In the pod clamp of a wafer load port, this part carries a drive cup's turn to a latch, then runs down a cam and presses the spring that pulls it. It turns 150° with up to 1.8 N m; the latch, a 9.96 mm stainless shaft, follows to 90° by an M4 x 9 ball detent whose nose stands 5.2 mm from the axis, and from 94° to 142° the part sinks 3 mm against up to 161 N. From the axis of two opposite cam rollers, bearings 5 x 11 x 5 mm that begin 12 mm from the latch's axis, a 16 mm washer takes the load 4.5 mm below; above, the cam's 23 mm bore begins at 2.5 mm and its stop posts at 5.5 mm. The cup, 22 mm outside and 16.5 mm inside, has two crossed slots 9.2 mm wide; cleanroom grease is allowed, and 400 are needed a year.

The part turns and slides on a stainless shaft under load, so I make it of CuSn12 bronze, milled from bar, with a reamed 10 mm bore. It is a cross 22 mm over its ends, which clears the cam's 23 mm bore, and its 9 mm arms have 0.1 mm on each side in the cup's slots. Radii of 2.2 mm between the arms thicken the wall round the bore from 1.4 to 2.3 mm there, and still end inside the cup's bore. The cross is 9 mm thick, so its underside meets the washer 4.5 mm below the rollers; 161 N on some 115 mm² is 1.4 N/mm². One 4.99 mm hole is reamed right through two opposite arms for the pressed roller pins. That puts both rollers on one line, so they share the load at about 80 N each, and leaves 2 mm of bronze round each pin. A third arm is tapped M4 for the detent.

CAD program (CadQuery, mm):

```python
"""Clamp yoke."""

import cadquery as cq

RING_GRIP = 0.01
LEAD_IN = 0.5
LATCH_D = 10
CAM_BEARING = (5, 6.9, 11, 5)
ROLLER_PIN_D = CAM_BEARING[0]
YOKE_T = 9
YOKE_ARM = 9
DETENT_M = 4
CUP_D = 22

# cross with rounded inner corners, trimmed to the cup
yoke = (
    cq.Workplane("XY")
    .box(2 * CUP_D, YOKE_ARM, YOKE_T)
    .union(cq.Workplane("XY").box(YOKE_ARM, 2 * CUP_D, YOKE_T))
    .edges("|Z")
    .edges(cq.selectors.BoxSelector((-YOKE_ARM, -YOKE_ARM, -YOKE_T), (YOKE_ARM, YOKE_ARM, YOKE_T)))
    .fillet(2.2)
    .intersect(cq.Workplane("XY").circle(CUP_D / 2).extrude(YOKE_T / 2, both=True))
)

# latch bore with its lead-in
yoke = (
    yoke.faces(">Z")
    .workplane(origin=(0, 0, 0))
    .cskHole(LATCH_D, LATCH_D + 2 * LEAD_IN, 90)
)

# roller pin bore through both Y arms
yoke = yoke.cut(
    cq.Workplane("XZ").circle((ROLLER_PIN_D - RING_GRIP) / 2).extrude(CUP_D, both=True)
)

# detent hole through the +X arm
yoke = yoke.cut(cq.Workplane("YZ").circle(DETENT_M / 2).extrude(CUP_D))

result = yoke
```
